- Job: driven wheel of a 1.8 kg indoor robot that measures its travel from the wheel's rotation.
- Datum: the axle, and the outer face of the servo's plastic horn.
- Horn: 24 mm across, 2 mm thick, two screw holes 9.5 mm either side of the axle. M2.5 × 6 screws come through it from the servo's side. A centre screw with a 5 mm head is driven from outside.
- Tyre: O-ring of 3 mm cord, 58 mm over its tread when fitted. Its mid-plane must lie 0.9 mm outside the horn's face, on the steering axis.
- Striped disc: 53 mm outside, 25 mm bore, 0.8 mm thick. It is glued on the servo's side and must run true.
- The servo's case begins 5 mm behind the horn's face.
- Load: up to 18 N on the tyre.
- Quantity: three a year.

Running true matters most, because the stripes measure travel. Turning gives the wheel that directly: aluminium bar, with the horn's seat and the disc's face cut in one chucking. But the face alone doesn't centre the disc, whose 25 mm bore is 0.45 mm larger than the seat all round: laid on by eye, with its bore meeting the seat's broken edge, 24.7 mm across, on one side, it would sit 0.15 mm off centre, and nothing would stop it from lying further off. So it is glued on over a stepped acetal plug, 24.05 mm in the seat and 24.95 mm in the disc's bore, which centres it on the seat within 0.05 mm. The plug comes out when the glue has set, and the 24 mm horn goes in through the disc's bore.

The seat is 24.1 mm wide, so the horn's rim centres the wheel within 0.05 mm and the screws only hold it. The wheel is 7 mm wide. A seat 2.6 mm deep puts its middle 3.5 − 2.6 = 0.9 mm outside the horn's face, where the tyre belongs. The disc then ends 3.4 mm behind that face, at least 1.6 mm clear of the servo.

The rim is 55.5 mm across. Its round groove goes down to 52 mm, so the cord sits more than half deep and the tread stands 1.25 mm proud. Under the seat 4.4 mm of metal remains, enough for the 4 mm of M2.5 thread that the screws reach. The 5.5 mm centre hole takes the horn screw's head.

The part in OpenSCAD (millimetres):

```openscad
// Wheel. The axle is z, pointing away from the servo. z = 0 is the face that carries the disc; the horn's outer face lies at z = 2.6.

$fn = 192;

HORN_D = 24;
HORN_SCREW_R = 9.5;
HORN_SEAT_D = HORN_D + 0.1;  // before the horn is fitted, the seat holds the plug that centres the disc for gluing
HORN_SCREW_ROOM = 5.5;
TYRE_D = 58;
CORD = 3;
RIM_D = 55.5;
WHEEL_W = 7;
WHEEL_POCKET = 2.6;
EDGE_BREAK = 0.3;
eps = 0.01;

// A turned outline (radius, height), to be revolved about z.
module half_section() {
    r = RIM_D / 2;
    c = EDGE_BREAK;
    difference() {
        polygon([
            [HORN_SCREW_ROOM / 2, WHEEL_POCKET],
            [HORN_SEAT_D / 2, WHEEL_POCKET],
            [HORN_SEAT_D / 2, c],
            [HORN_SEAT_D / 2 + c, 0],
            [r - c, 0],
            [r, c],
            [r, WHEEL_W - c],
            [r - c, WHEEL_W],
            [HORN_SCREW_ROOM / 2, WHEEL_W]
        ]);
        // groove for the tyre cord
        hull()
            for (x = [0, 2])
                translate([(TYRE_D - CORD) / 2 + x, WHEEL_W / 2])
                    circle(d = CORD, $fn = 48);
    }
}

difference() {
    rotate_extrude()
        half_section();
    for (a = [90, 270])
        rotate([0, 0, a])
            translate([HORN_SCREW_R, 0, -eps])
                cylinder(d = 2.5, h = WHEEL_W + 2 * eps, $fn = 96);  // M2.5 for the horn
}
```
